- Job: in a robot arm's elbow, keep loose motor cables, Ø4 and thicker, off a spinning shaft. The guard itself stands still.
- Datum: the front face of the plate that holds the shaft's rear bearing. Distances run forward from it along the shaft's axis.
- Mount: a round boss on that plate, Ø46.8, from 0 to 12 mm.
- Inside: the shaft, Ø34, from 0 to 146 mm; then a hub, Ø40, from 146 to 158 mm. Both turn at up to 2,170 rpm.
- Front: the fixed rear face of a reducer at 158 mm. The guard must not touch it.
- Below: a motor's flat top, 31.8 mm from the axis, and up to 1.5 mm nearer while its belt is fitted.
- Load: cables resting on it or pushed against it, 20 N at the free end.
- Surroundings: closed housing, dry, some grease.
- Number: 400 a year.

The guard has to cover a plain round shaft and hang from one end, so a length of drawn tube does the whole job. At 400 a year sawing needs no tooling. But a saw leaves sharp ends, and cables press on the front one with up to 20 N, enough for a burr to cut their jackets. So both ends are deburred, and the front end's outer edge is rounded to 0.5 mm.

I take Ø50 with a 1.5 mm wall. The 47 mm bore leaves 0.1 mm all round the boss, a good gap for retaining compound, so no screws or holes are needed. It clears the Ø40 hub by 3.5 mm and the shaft by 6.5 mm. Outside, 5.3 mm remains to the motor at its nearest.

The length is 156 mm. With the rear end against the plate, the front stops 2 mm short of the reducer, too narrow for a cable to slip in.

6063-T6 is light, and needs no coating in a dry housing. With 20 N at the end, 144 mm beyond the boss, the tube bends less than 0.01 mm.

The part in CadQuery (millimetres):

```python
"""Shaft guard. Its front end is on z = 0, and z runs rearward, to the plate's front face at z = 156.
LEDGE_X and the last number of SHAFT_GUARD are places along the shaft, also counted rearward: of the plate's front face and of the guard's front end."""

import cadquery as cq

LEDGE_X = 48
SHAFT_GUARD = (50, 1.5, -108)
SHAFT_GUARD_LENGTH = LEDGE_X - SHAFT_GUARD[2]
FRONT_ROUND = 0.5  # cables press on this edge; both ends are also deburred


def drawn_tube(d, wall, length):
    return cq.Workplane("XY").circle(d / 2).circle(d / 2 - wall).extrude(length)


guard = (
    drawn_tube(*SHAFT_GUARD[:2], SHAFT_GUARD_LENGTH)
    .faces("<Z")
    .edges(cq.selectors.RadiusNthSelector(-1))
    .fillet(FRONT_ROUND)
)

result = guard
```
